- Job: end stop for a robot column that turns a little more than a full circle. A post on the column pushes this piece along a fixed rod until it bears on a buffer.
- Datum: the rod's axis, level, 262 mm from the column's turning axis. The rod is 39.92 mm across.
- The post hangs down from the column on a radius of 268 mm. It is 48 mm across and ends 43 mm above the datum; it starts to widen 70 mm above it.
- Buffer faces stand 107 mm either side of the rod's middle. The piece must travel 72 mm each way, and the post must get 6° past the middle before it is stopped.
- A cast surface lies 37 mm below the datum. The piece must not roll over on the rod.
- Load: 173 kN from the post in a runaway, rarely.
- Splashing water and oil mist. 300 a year.

The buffers are 214 mm apart and the travel is 144, so the body is 70 mm long. I make it a 70 mm cube from heat-treated 42CrMo4 square bar, bored 40 for the rod. Its flat underside runs 2 mm above the casting, which lets it roll only about 3° and keeps the nose upright without a key.

The nose is milled from the same block, 40 mm across and 36 high. It overlaps the post by 28 mm. With both round, they touch 44 mm apart between centres, which puts the stop 6° past the middle.

The runaway force acts about 22 mm above the nose's root: 173 kN × 22 mm / 6,280 mm³ = 606 MPa. Mild steel would bend there, hence the heat-treated alloy bar. At this thickness it yields at about 650 MPa, which leaves only 7% in hand, and in a sharp corner between nose and body such a blow could start a crack. So the nose's root has a 4 mm radius; the post ends 8 mm above the body and clears the radius by 4 mm. A lead-in at one end of the bore helps the rod in, and blackening gives light protection against rust.

CAD program (FreeCAD, mm):

```python
"""Stop slider. Its underside runs just over a cast surface, which keeps its nose upright."""

import FreeCAD as App
import Part
from FreeCAD import Vector

LEAD_IN = 0.8  # chamfer of seats and shaft ends

STOP_ROD = 40
SLIDER = 70
SLIDER_NOSE = (40, 36)
NOSE_ROOT = 4  # radius where the nose meets the body, so that a blow starts no crack there

side = (-SLIDER / 2, SLIDER / 2)
slider = Part.makeBox(SLIDER, SLIDER, SLIDER, Vector(side[0], side[0], side[0]))
nose = Part.makeCylinder(SLIDER_NOSE[0] / 2, SLIDER_NOSE[1], Vector(0, 0, side[1]))
slider = slider.fuse(nose).removeSplitter()
root = [e for e in slider.Edges if isinstance(e.Curve, Part.Circle) and abs(e.CenterOfMass.z - side[1]) < 0.01]
slider = slider.makeFillet(NOSE_ROOT, root)

# bore for the stop rod, with its lead-in on the +X side
bore = Part.makeCylinder(STOP_ROD / 2, SLIDER + 2, Vector(side[0] - 1, 0, 0), Vector(1, 0, 0))
slider = slider.cut(bore)
mouth = [e for e in slider.Edges if isinstance(e.Curve, Part.Circle) and abs(e.CenterOfMass.x - side[1]) < 0.01]
slider = slider.makeChamfer(LEAD_IN, mouth)

result = slider
Part.show(result)
```
